Users empty a chiller's 9 litre tank of distilled water by gravity through a fitting low in the rear panel, and they open it by hand, without tools. The panel is 1.21 mm thick and has an oval hole of 17 × 14.4 mm; behind it come an M14 × 1 panel nut, 4 mm thick, and a clipped hose of 9 mm bore, and in front a screw cap with an M14 × 1.5 thread 7.8 mm long and a 2 mm rubber disc in its floor. The fitting must not turn with the cap, sees at most 0.05 bar and water of 15 to 30 °C, and is needed 3,000 times a year.

Turning the cap would also turn a round fitting, so the neck behind the flange is an oval of 16.6 × 14 mm that locks in the panel's hole, and the nut only has to clamp. The flange is a hexagon 19 mm across and 4 mm thick, which covers the hole's edge by at least 1 mm all round. In front, a threaded nose 10 mm long ends in a flat face for the rubber disc. Behind, the M14 × 1 thread leads to a 10 mm tail with three low teeth, which stretches the 9 mm hose by 1 mm. I mould it in PP, which distilled water does not attack and which needs no machining. The mould parts along the axis, so both threads and the teeth come free without unscrewing. The bore widens from 6.6 mm at the tail to 8.2 mm at the nose, so its core pin pulls out that way.

The part in build123d (millimetres):

```python
"""Drain fitting."""

from math import radians, tan
from build123d import *

TAIL_D, TAIL_BORE, TAIL_L, TOOTH, TOOTH_PITCH = 10, 7, 20, 0.4, 5  # barb for 9 mm hose
HEX = 19.05
HEX_T = 4
BULKHEAD, BULKHEAD_L, ROOT, RELIEF = 14, 8, 0.7, 1.1  # thread M14 x 1
DRAIN_KEY = 16.6
NOSE_L = 10
CUT = Mode.SUBTRACT


def rod(d, z0, z1, at=((0, 0),), mode=Mode.ADD):
    with Locations(*[(x, y, (z0 + z1) / 2) for x, y in at]):
        Cylinder(d / 2, abs(z1 - z0), mode=mode)


def revolved(*profile):
    with BuildPart() as body:
        with BuildSketch(Plane.XZ):
            Polygon(*profile, align=None)
        revolve(axis=Axis.Z)
    return body.part


def prism(plane, length, *outline):
    with BuildPart() as body:
        with BuildSketch(plane):
            Polygon(*outline, align=None)
        extrude(amount=length / 2, both=True)
    return body.part


def teeth(z, way=1):
    """The outline of a hose tail from its root at z to its tip."""
    r, points = TAIL_D / 2, [(TAIL_D / 2 - TOOTH, z)]
    for s in range(TOOTH_PITCH, TAIL_L, TOOTH_PITCH):
        points += [(r - TOOTH, z + way * s), (r, z + way * (s + 0.8)), (r, z + way * (s + 1.5))]
    return points + [(r - TOOTH, z + way * TAIL_L)]


def bulkhead_outline():
    """Behind the hexagon: thread and hose tail."""
    r = BULKHEAD / 2
    return [(r - ROOT, 0), (r - ROOT, -RELIEF), (r, -RELIEF), (r, ROOT - BULKHEAD_L), (r - ROOT, -BULKHEAD_L), *teeth(-BULKHEAD_L, -1)]


def drain_bore():
    tip, nose = -BULKHEAD_L - TAIL_L, HEX_T + NOSE_L
    return revolved((0, tip), (TAIL_BORE / 2 - 0.2, tip), (TAIL_BORE / 2 + 0.6, nose), (0, nose))


outline, draft = bulkhead_outline(), HEX * tan(radians(0.6))
with BuildPart() as fitting:
    with BuildSketch():
        RegularPolygon(HEX / 2, 6, major_radius=False)
    extrude(amount=HEX_T)
    add(prism(Plane.YZ, 2 * HEX, (-HEX, draft), (0, 0), (HEX, draft), (HEX, HEX_T - draft), (0, HEX_T), (-HEX, HEX_T - draft)), mode=Mode.INTERSECT)
    rod(BULKHEAD, 0, HEX_T + NOSE_L)
    with BuildSketch(Plane.XY.offset(-RELIEF)):
        SlotOverall(DRAIN_KEY, BULKHEAD)
    extrude(amount=RELIEF + draft)
    add(revolved((0, 0), *outline, (0, outline[-1][1])))
    add(drain_bore(), mode=CUT)

result = fitting.part
```
